A depth camera looks out of the front of a delivery robot, just below its lidar. This piece hangs the camera from the lidar's mounting.

Datum: the flat underside of that mounting, midway between its two rear screws.

- Screws: two M3, at x ±21.5 mm, driven from below.
- Camera: 90 x 25 x 25 mm, 72 g, looking level and forward. The middle of its back is 29.5 mm ahead of the screws and 28 mm below the datum face.
- Camera threads: two M3, 6 mm deep, in its back at x ±22.5 mm, level with its middle.
- The camera must keep its aim over thresholds; allow 10 g of shock, or 7 N.
- Dry, indoors, behind a cover.
- Needed: 200 a year.

Two flat faces at right angles, one for the lidar's screws and one for the camera's back, make this a plain angle. I laser cut it from 2 mm 5052 aluminium and bend it once, which needs no tool of its own.

It shares the lidar's two rear screws, so the mounting needs no further holes. The foot is 35.5 mm long and the upright 36 mm, which leaves 6 and 8 mm beyond the hole centres. All four holes are 3.4 mm, enough play to square the camera up before tightening.

The width of 56 mm covers both hole pairs. In a 10 g shock, 7 N acts 42 mm from the foot screws. Across the hole row the section is 49.2 x 2² / 6 = 33 mm³, so the stress is about 9 MPa. Strength is no issue; the width and short legs are there to hold the camera's aim.

The model, in CadQuery:

```python
"""Camera bracket, drawn upside down. The camera's back lies on y = 0, the foot's face for the mounting on z = 0; the brief's datum is at y = 29.5."""

import cadquery as cq

SIDES = (-1, 1)
CLEARANCE = {3: 3.4, 4: 4.5, 5: 5.5, 6: 6.6, 8: 9, 10: 10.5}
BRACKET_T = 2
CAMERA_PITCH = 45
CAMERA_RISE = 28
CAMERA_FOOT = 29.5
LIDAR_PITCH = (43, 35)

bend = 2 * BRACKET_T  # outside radius; the inside radius is BRACKET_T

bracket = (
    cq.Workplane("YZ")
    .moveTo(CAMERA_FOOT + 6, 0)
    .lineTo(bend, 0)
    .tangentArcPoint((0, bend), relative=False)
    .lineTo(0, CAMERA_RISE + 8)
    .lineTo(BRACKET_T, CAMERA_RISE + 8)
    .lineTo(BRACKET_T, bend)
    .tangentArcPoint((bend, BRACKET_T), relative=False)
    .lineTo(CAMERA_FOOT + 6, BRACKET_T)
    .close()
    .extrude(28, both=True)
)

foot_holes = (
    cq.Workplane("XY")
    .pushPoints([(s * LIDAR_PITCH[0] / 2, CAMERA_FOOT) for s in SIDES])
    .circle(CLEARANCE[3] / 2)
    .extrude(BRACKET_T)
)
camera_holes = (
    cq.Workplane("XZ")
    .pushPoints([(s * CAMERA_PITCH / 2, CAMERA_RISE) for s in SIDES])
    .circle(CLEARANCE[3] / 2)
    .extrude(-BRACKET_T)
)

result = bracket.cut(foot_holes).cut(camera_holes)
```
